The free end of a floor brush turns at 1,200 rpm on a 3 mm steel pin in a 623 ball bearing (10 across, 4 wide), and this part holds that bearing in the brush frame. The frame's end wall is 2.2 thick and has a notch open toward the floor: a half round of radius 7.15 about the brush's axis, with legs spreading 3.5 degrees below it. The brush goes in from below with this part on its end, and a clipped-on guard then supports it 7.1 under the axis. On the brush side a felt ring, 20 across, rubs on it to keep hair out. The pin ends 4.3 behind the rubbing face. A jam puts up to 8 N across the bearing. Yearly need: 100,000.

The felt rubs here all the time, so I choose acetal for its low friction and mould it.

The body copies the notch: a half round of radius 6.9 with legs down to 7 below the axis. It slips in from below with 0.25 to spare, cannot turn, and rests 0.1 above the guard. The fit is loose on purpose, as an owner takes the brush out to clean it.

A round flange, 19 across and 1.8 thick, stays inside the end wall. It stops the block from slipping outward and gives the felt a flat face.

The bearing presses into a 9.97 bore, 4.2 deep, so it sits 0.2 below the rubbing face. Behind it an 8 mm recess frees the inner ring and the pin's end. The last 1.2 mm is closed, which keeps dirt out and the pin in.

The model, in FreeCAD:

```python
"""Bearing block. z runs outward along the brush's axis, from 0 at the rubbing face; -y points to the floor. It seats a 623."""

from math import radians, tan

import FreeCAD as App
import Part
from FreeCAD import Vector

STEEP = 0.6


def holes(d, start, end):
    return Part.makeCylinder(d / 2, end - start, Vector(0, 0, start))


def lead_in(d, mouth, size=0.4):
    """A chamfer at the mouth of an upright bore that runs on upward."""
    return Part.makeCone(d / 2 + size, d / 2, size, Vector(0, 0, mouth))


def polyhedron(bottom, top):
    """A solid with flat sides between two polygons of as many corners."""
    loops = [bottom, top]
    for i in range(len(bottom)):
        loops.append([bottom[i - 1], bottom[i], top[i], top[i - 1]])
    faces = [Part.Face(Part.makePolygon(loop + loop[:1])) for loop in loops]
    return Part.makeSolid(Part.makeShell(faces))


def trough(r, foot, start, end, draft=2):
    """The body: a half round of radius r, with legs down to foot that each spread by draft, in degrees. It narrows by STEEP toward end."""
    inset = (end - start) * tan(radians(STEEP))

    def legs(r, foot, z):
        spread = -foot * tan(radians(draft))
        return [
            Vector(-r, 0, z),
            Vector(-r - spread, foot, z),
            Vector(r + spread, foot, z),
            Vector(r, 0, z),
        ]

    half_round = Part.makeCone(r, r - inset, end - start, Vector(0, 0, start), Vector(0, 0, 1), 180)
    return half_round.fuse(polyhedron(legs(r, foot, start), legs(r - inset, foot + inset, end))).removeSplitter()


block = Part.makeCylinder(9.5, 1.8)
block = block.fuse(trough(6.9, -7, 1.8, 6.4)).removeSplitter()
block = block.cut(holes(9.97, 0, 4.2))
block = block.cut(lead_in(9.97, 0))
block = block.cut(holes(8, 4.2, 5.2))

result = block.removeSplitter()
Part.show(result)
```
